Both sides of a painting robot's wrist need closing, and I want one part number for the two: 400 a year.

Origin: the wrist's bend axis, on the machined side face. The face's outline is a band round two circles, radius 52 at x = 0 and radius 56 at x = -125. Five M4 threads lie at (46, 0), (-55, ±47) and (-152, ±41). A gasket adds 1.2 mm.

On one side, belt pulleys 56 mm across at most stand 20 mm above the face, at x = 0 and x = -120. On the other a loose coil of thin cables rises 22 mm, about 30 mm from the bend axis. The room is under slight air pressure. Outside there is overspray, thinner and loose hoses that brush past. The wrist should stay slim and light.

Outline and screw pattern are symmetrical about the x axis, so one cup fits both sides when turned over.

The cup is 24.8 mm high with a 3.5 mm wall. With the gasket, that leaves 22.5 mm above the face: 2.5 mm over the pulleys, but only 0.5 over the coil, which the fitter must lay flat. The end is bevelled, 17 mm high and 15 mm wide, with rounded edges, so that hoses slide off.

Screws through the full height would be long, and their heads would catch hoses. Each therefore sits in a scallop, on a seat 8 mm above the rim, and clamps the gasket through solid metal. The screws are M4 x 16 with button heads, 2.2 mm high, which lie inside the bevel: a cap head, 4 mm high, would still stand 1.2 mm out of the bevel at the front screw.

A356 is light, and sand casting forms the cup with its thick screw bosses from a cheap pattern. The outside walls lean about 1.4 degrees to leave the mould. The inside walls and the screw bosses lean 1.5 degrees: walls at 0.9 degrees and straight bosses, about 21 mm high, would tear the sand. The bosses' radius therefore grows by about 0.5 mm toward the closed end. The rim has 3 mm of stock and is faced flat for the gasket. Tumbling and paint finish it.

CAD program (CadQuery, mm):

```python
"""Wrist cover. Its rim lies on z = 0, which is 1.2 mm above the wrist's side face; z points away from the wrist."""

import math
import cadquery as cq

STOCK = 3  # machining stock on castings
DRAFT = math.tan(math.radians(1.5))  # lean of the inside walls and the screw bosses, to leave the sand
GASKET_GAP = 1.2
FORK = [(0, 0, 52), (-125, 0, 56)]  # side outline, from the wrist centre
FORK_COVER = 26
FORK_SCREWS = [(46, 0), (-55, 47), (-55, -47), (-152, 41), (-152, -41)]
CLEAR = 4.5

# Its screws are M4 x 16 with button heads; a cap head would stand out of the bevel
CIRCLES = [(x, y, r - 0.5) for x, y, r in FORK]
HIGH = FORK_COVER - GASKET_GAP
BEVEL = (17, 15)  # high, wide
EAR = 8
SCALLOP = 9
WALL = 3.5
CENTRE = (-70, 0)


def outline(inset, z=0):
    """The band round the cover's two circles, drawn in by inset, at height z."""
    (x, _, r), (u, _, s) = CIRCLES
    r, s = r - inset, s - inset
    c = (s - r) / (x - u)
    n = math.sqrt(1 - c**2)
    return (
        cq.Workplane("XY", origin=(0, 0, z))
        .moveTo(x + r * c, -r * n)
        .threePointArc((x + r, 0), (x + r * c, r * n))
        .lineTo(u + s * c, s * n)
        .threePointArc((u - s, 0), (u + s * c, -s * n))
        .close()
    )


def drafted(levels):
    """A solid through the outline at several (height, inset) levels."""
    wires = [outline(inset, z).val() for z, inset in levels]
    return cq.Workplane(obj=cq.Solid.makeLoft(wires, True))


def outer():
    shoulder = HIGH - BEVEL[0]
    lean = shoulder * 0.025
    return (
        drafted([(-STOCK, -0.08), (shoulder, lean), (HIGH, lean + BEVEL[1])])
        .edges().filter(lambda e: abs(e.Center().z - shoulder) < 1e-4).fillet(10)
        .edges().filter(lambda e: abs(e.Center().z - HIGH) < 1e-4).fillet(8)
    )


def room():
    knee = HIGH - BEVEL[0] - WALL * 0.4
    space = drafted([
        (-STOCK - 1, WALL - (STOCK + 1) * DRAFT),
        (knee, WALL + knee * DRAFT),
        (HIGH - WALL, WALL * 0.5 + knee * DRAFT + BEVEL[1]),
    ])
    r = SCALLOP / 2 + 4
    for u, v in FORK_SCREWS:
        boss = cq.Solid.makeCone(r - 10 * DRAFT, r + HIGH * DRAFT, HIGH + 10, cq.Vector(u, v, -10), cq.Vector(0, 0, 1))
        space = space.cut(cq.Workplane(obj=boss))
    return space


def scallop(u, v):
    """A groove down the outside of a cover to a screw's seat."""
    angle = math.atan2(v - CENTRE[1], u - CENTRE[0])
    return (
        cq.Workplane("XY", origin=(0, 0, EAR))
        .moveTo(u + 7 * math.cos(angle), v + 7 * math.sin(angle))
        .slot2D(14 + SCALLOP, SCALLOP, math.degrees(angle))
        .extrude(HIGH - EAR + 1)
    )


def make_wrist_cover():
    rim = outline(-4).extrude(-STOCK - 1)
    holes = cq.Workplane("XY").pushPoints(FORK_SCREWS).circle(CLEAR / 2).extrude(EAR + 1)
    cover = outer().cut(room()).cut(rim).cut(holes)
    for u, v in FORK_SCREWS:
        cover = cover.cut(scallop(u, v))
    return cover


result = make_wrist_cover()
```
